An end-stop switch has to stand in the path of a router's carriage. The part wanted carries its circuit board from the top of a frame post.

Datum: middle of the post's top face; x forward, y outward along the carriage's travel, z up.

- Post: 40 mm in x, 20 mm in y, with M5 threads at x = ±10.
- Board: 40 x 16 mm, 1.6 mm thick, its middle at x = 46, y = 1. It has 3.2 mm holes at (29.8, −4), (48.8, −4), (63, −4) and (63, 6). Solder pins stand 1.2 mm out of its underside.
- The switch lever's centre is 4.5 mm above the board's underside. It must meet a striker at z = 10.7, within 0.5 mm.
- At the end of travel the striker comes to y = −9, from x = 28 forward.
- Load: the switch's light spring and plugging by hand.
- 100 a year.

The board hangs well forward of the post, so this is a flat arm, 5 mm thick, printed solid in PETG with its screw heads upward. It covers the post's top and reaches x = 66, the board's front end.

Forward of x = 21 the arm's inner edge steps back from y = −10 to −7, in line with the board's edge. That leaves 2 mm to the striker at the end of travel.

Bosses 1.4 mm high put the board's underside at 6.4 mm and the lever at 10.9 mm, within the band. They also lift the solder pins off the arm, and shallow pockets under the pins give another 1.4 mm for solder. Two bosses have 2.3 mm pilots for thread-forming screws. An 8 mm screw through the 1.6 mm board just fills the 6.4 mm of plastic. The M5 screws into the post are countersunk.

CAD program (build123d, mm):

```python
"""Upper bracket."""

from build123d import *

M5_CLEAR = 5.5
M5_SINK = 11.3
TAPPING_PILOT = 2.3
CELL = 20  # the post's width in y, and half its length in x
BOARD_HOLE = 3.2
BOARD_SCREWS, BOARD_SPARE_HOLES = [(-16.2, -5), (2.8, -5)], [(17, -5), (17, 5)]
SWITCH_X = -6.7
SWITCH_L = 12.8
SWITCH_PIN_Y = 0
XH_PITCH = 2.5
SOCKET_PIN_X = 7.8
BRACKET_T, BRACKET_STEP, BOSS_D = 5, 21, 5.6
UPPER_BRACKET = dict(reach=66, side=1, board=(46, 1), turn=0, boss=1.4, notch=3)
PIN_RELIEF = 1.4
LOW = (Align.CENTER, Align.CENTER, Align.MIN)
HIGH = (Align.CENTER, Align.CENTER, Align.MAX)


def board_on(bracket):
    """Where an end-stop board lies on its bracket."""
    return Location((*bracket["board"], BRACKET_T + bracket["boss"]), (0, 0, bracket["turn"]))


def outline(*corners, mode=Mode.ADD):
    """A polygon through the corners, whichever way round they run."""
    area = sum(a[0] * b[1] - a[1] * b[0] for a, b in zip(corners, corners[1:] + corners[:1]))
    Polygon(*(corners if area > 0 else corners[::-1]), align=None, mode=mode)


def bore(d, depth, mouth=0):
    """A flat-bottomed hole down from each current place; mouth is the diameter of its 90 degree countersink."""
    Cylinder(d / 2, depth, align=HIGH, mode=Mode.SUBTRACT)
    if mouth:
        Cone(d / 2, mouth / 2, (mouth - d) / 2, align=HIGH, mode=Mode.SUBTRACT)


sizes = UPPER_BRACKET

edge, board = sizes["side"] * CELL / 2, board_on(sizes)
notch = sizes["side"] * sizes["notch"] - edge
with BuildPart() as bracket:
    with BuildSketch():
        outline((-CELL, edge), (-CELL, -edge), (BRACKET_STEP, -edge), (BRACKET_STEP, notch), (sizes["reach"], notch), (sizes["reach"], edge))
    extrude(amount=BRACKET_T)
    with Locations(*[(s * CELL / 2, 0, BRACKET_T) for s in (-1, 1)]):
        bore(M5_CLEAR, BRACKET_T, M5_SINK)
    with Locations(board * Pos(0, 0, -sizes["boss"])):
        with Locations((SWITCH_X, SWITCH_PIN_Y)):
            Box(SWITCH_L, 3, PIN_RELIEF, align=HIGH, mode=Mode.SUBTRACT)
        with Locations((SOCKET_PIN_X, 0)):
            Box(3, 4 * XH_PITCH, PIN_RELIEF, align=HIGH, mode=Mode.SUBTRACT)
        with Locations(*BOARD_SCREWS, *BOARD_SPARE_HOLES):
            Cylinder(BOSS_D / 2, sizes["boss"], align=LOW)
        with Locations(*BOARD_SCREWS):
            Hole(TAPPING_PILOT / 2)
        with Locations(*BOARD_SPARE_HOLES):
            Hole(BOARD_HOLE / 2)

result = bracket.part
```
